Tools bolt to this moving table of a linear axis, in two rows 52.5 mm apart, each with M5 threads 50 mm apart taking screws 7.5 mm deep and a 5 H7 pin hole midway. Its underside, the datum, sits on a yoke 33 mm wide with M4 threads at (±21, ±13) and 3 mm dowels at (−6, −12) and (5, 12); a steel strip 42 mm wide runs through it lengthwise, 7.5 mm up over the middle 52 mm and down to the underside towards both ends, beneath a 2 mm lid that must stay below the tool. Two deflectors on the yoke lead the strip down from that middle stretch; their feet, 10 mm wide and 1.4 mm high, reach 1.6 mm under its ends and are held down there. End caps lay the strip flat with shoes 50 mm wide and 6 mm high, which reach 4 mm in at the underside. The caps clip into the flanks, which also need two M3 flag holes 34 mm apart and grease entries on both sides leading to (0, 12.5) and (12, 0). Loads are 1,550 N along, 930 N across, 1,300 N upright or 31 Nm of roll; 3,000 a year.

The strip and the tool threads compete for width. A channel 43.2 mm wide gives the strip 0.6 mm each side and leaves about 2.1 mm of metal beside the M5 threads, or 1.25 mm higher up, where the lid's seat is 45 mm wide.

The section is a channel, so it is extruded in 6063-T6, then milled to 107 × 60 × 16.5 mm. The floor is 7 mm thick: M4 heads sink 4.2 mm into it and stay below the strip. It ends after 52 mm, where the strip comes down.

With 31 Nm of roll put on one row, 1,180 N acts 9.75 mm outside the yoke. The floor, less its grease bores, sees about 30 MPa.

The lid's ledges lie 2.7 mm below the tool face, so a 2 mm lid stays 0.7 mm under it. Flank grooves with deeper pockets catch the caps' tongues, and each runs 1.2 mm past the tongue's tip for a screwdriver. One dowel hole is a slot.

CAD program (build123d, mm):

```python
"""Carriage body."""

import math
from build123d import *

TABLE_Z = 82
PITCH = {3: 0.5, 4: 0.7, 5: 0.8, 6: 1.0, 10: 1.0}
CLEAR = {3: 3.4, 4: 4.5}
DOWEL_D = 3
DOWEL_DEEP = 4.5
DOWEL_SLOT_L = 4
LEAD_IN = 0.3
WIDTH, HEIGHT = 60, 65
JOINT_Z = HEIGHT + 0.5
BODY_L, BODY_H = 107, TABLE_Z - JOINT_Z
LID_SEAT_W, LID_T, LID_SUNK = 45, 2, 0.7
LEDGE_H = BODY_H - LID_SUNK - LID_T
CHANNEL_W, FLOOR_L, FLOOR_T, FLOOR_CORNER_R = 43.2, 52, 7, 3
RELIEF_X, RELIEF_W, RELIEF_H = 31, 51, 11  # under the lands at both ends, for the caps' shoes
TABLE_ROWS, TABLE_PITCH, TABLE_THREAD, PIN_D, PIN_DEEP = 52.5, 50, 8.8, 5, 5  # the tool's M5 screws go 7.5 in
TABLE_MOUTH = 5.5
TABLE_HOLES = [(i * TABLE_PITCH / 2, j * TABLE_ROWS / 2) for i in (-1, 1) for j in (-1, 1)]
FLAG_XS, FLAG_H, FLAG_THREAD = (-13, 21), 5, 4.5  # depth
GREASE_XS, GREASE_H, PLUG_THREAD, PLUG_MOUTH = (0, 12), 4.3, 5.6, 6.8  # short plugs that bear no load
GREASE_D, OUTLET_D, GUIDE_GREASE_Y = 3, 2.5, 12.5  # flange sealant closes the joint round the outlets
TONGUE_H, TONGUE_L, TONGUE_W, TONGUE_T, TONGUE_PLAY = 8.8, 21.5, 5.6, 1.4, 0.2
PRY_GAP = 1  # beyond each tongue's tip, where a screwdriver lifts it
BARB_SEAT = 0.7
BODY_SCREWS = [(i * 21, j * 13) for i in (-1, 1) for j in (-1, 1)]
BODY_DOWELS = [(-6, -12), (5, 12)]  # offset, so that the body fits one way only
BODY_BORE_D = 7.5
BODY_BORE_DEEP = 4.2
CAP_W = 59.8
TONGUE_GROOVE_DEEP = (WIDTH - CAP_W) / 2 + TONGUE_T
FOOT_SEAT_W, FOOT_SEAT_L, FOOT_SEAT_H, FOOT_SEAT_R = 14, 2, 1.6, 1.5
LOW = (Align.CENTER, Align.CENTER, Align.MIN)
HIGH = (Align.CENTER, Align.CENTER, Align.MAX)


def rounded_polygon(corners):
    """A sketch through the corners (x, y, radius), each rounded to its own radius."""
    with BuildSketch() as sketch:
        with BuildLine():
            Polyline([c[:2] for c in corners], close=True)
        make_face()
        for radius in sorted({c[2] for c in corners} - {0}):
            spots = [Vector(c[:2]) for c in corners if c[2] == radius]
            fillet([v for v in sketch.vertices() if any((Vector(v) - s).length < 1e-6 for s in spots)], radius)
    return sketch.sketch


def both_sides(half):
    """The corners of a symmetric outline, from those of its right half."""
    return half + [(-x, y, r) for x, y, r in reversed(half)]


def tap_drill_depth(size, thread):
    return thread + 1.6 * PITCH[size]


def tapped_holes(size, thread):
    """Blind tapped holes at the current locations, with chip room under the thread."""
    Cylinder(size / 2, thread, align=HIGH, mode=Mode.SUBTRACT)
    Cylinder((size - PITCH[size]) / 2, tap_drill_depth(size, thread), align=HIGH, mode=Mode.SUBTRACT)


def seats(diameter, depth, mouth=None):
    """Blind holes with a lead-in chamfer at the current locations."""
    mouth = mouth or diameter + 2 * LEAD_IN
    Cylinder(diameter / 2, depth, align=HIGH, mode=Mode.SUBTRACT)
    Cone(diameter / 2, mouth / 2, (mouth - diameter) / 2, align=HIGH, mode=Mode.SUBTRACT)


def dowel_slot(dowels):
    """The second of two dowels stands in a slot that points at the first, so that both go in."""
    (x0, y0), (x1, y1) = dowels
    with BuildSketch() as slot:
        with Locations((x1, y1)):
            SlotOverall(DOWEL_SLOT_L, DOWEL_D, rotation=math.degrees(math.atan2(y1 - y0, x1 - x0)))
    return slot.sketch


def body_outline():
    side = WIDTH / 2
    return both_sides([(side, 0, 0.4), (side, BODY_H, 0.4), (LID_SEAT_W / 2, BODY_H, 0), (LID_SEAT_W / 2, LEDGE_H, 0), (CHANNEL_W / 2, LEDGE_H, 0), (CHANNEL_W / 2, FLOOR_T, 0.4)])


section, slot = Plane.YZ * rounded_polygon(body_outline()), dowel_slot(BODY_DOWELS)
groove_w = TONGUE_W + 2 * TONGUE_PLAY
barb_x = BODY_L / 2 - TONGUE_L + TONGUE_W / 2
with BuildPart() as body:
    extrude(section, amount=BODY_L / 2, both=True)
    with BuildSketch():  # the floor ends where the strip comes down
        with GridLocations(FLOOR_L + BODY_L, 0, 2, 1):
            RectangleRounded(BODY_L, CHANNEL_W, FLOOR_CORNER_R)
    extrude(amount=LEDGE_H, mode=Mode.SUBTRACT)
    with BuildSketch():
        with GridLocations(2 * RELIEF_X + BODY_L, 0, 2, 1):
            RectangleRounded(BODY_L, RELIEF_W, FLOOR_CORNER_R)
    extrude(amount=RELIEF_H, mode=Mode.SUBTRACT)
    with BuildSketch():  # the deflectors' feet are trapped here
        with GridLocations(FLOOR_L, 0, 2, 1):
            RectangleRounded(2 * FOOT_SEAT_L, FOOT_SEAT_W, FOOT_SEAT_R)
    extrude(amount=FOOT_SEAT_H, mode=Mode.SUBTRACT)
    with Locations(*[(x, y, BODY_H) for x, y in TABLE_HOLES]):
        tapped_holes(5, TABLE_THREAD)
        seats(5, TABLE_THREAD, TABLE_MOUTH)
    with Locations((0, 0, BODY_H)):
        with GridLocations(0, TABLE_ROWS, 1, 2):
            seats(PIN_D, PIN_DEEP, TABLE_MOUTH)
    with Locations(*[(x, y, FLOOR_T) for x, y in BODY_SCREWS]):
        CounterBoreHole(CLEAR[4] / 2, BODY_BORE_D / 2, BODY_BORE_DEEP, FLOOR_T)
    with Locations(Plane((*BODY_DOWELS[0], 0), z_dir=(0, 0, -1))):
        seats(DOWEL_D, DOWEL_DEEP)
    extrude(slot, amount=DOWEL_DEEP, mode=Mode.SUBTRACT)
    for side in (-1, 1):
        flank = lambda x, z, deep=0: Plane((x, side * (WIDTH / 2 - deep), z), x_dir=(1, 0, 0), z_dir=(0, side, 0))
        with BuildSketch(flank(0, TONGUE_H)):  # grooves for the caps' tongues
            with GridLocations(2 * (barb_x - PRY_GAP) + TONGUE_L, 0, 2, 1):
                SlotCenterToCenter(TONGUE_L, groove_w)
        extrude(amount=-TONGUE_GROOVE_DEEP, mode=Mode.SUBTRACT)
        with BuildSketch(flank(0, TONGUE_H)):  # seats of their barbs
            with GridLocations(2 * barb_x - PRY_GAP, 0, 2, 1):
                SlotCenterToCenter(PRY_GAP, groove_w)
        extrude(amount=-TONGUE_GROOVE_DEEP - BARB_SEAT, mode=Mode.SUBTRACT)
        with Locations(*[flank(x, FLAG_H) for x in FLAG_XS]):
            tapped_holes(3, FLAG_THREAD)
        with Locations(*[flank(x, GREASE_H) for x in GREASE_XS]):
            tapped_holes(6, PLUG_THREAD)
            seats(6, PLUG_THREAD, PLUG_MOUTH)
            Hole(GREASE_D / 2, WIDTH / 2)
    with Locations((GREASE_XS[0], GUIDE_GREASE_Y), (GREASE_XS[1], 0)):  # down to the guide and to the nut
        Cylinder(OUTLET_D / 2, GREASE_H, align=LOW, mode=Mode.SUBTRACT)

result = body.part
```
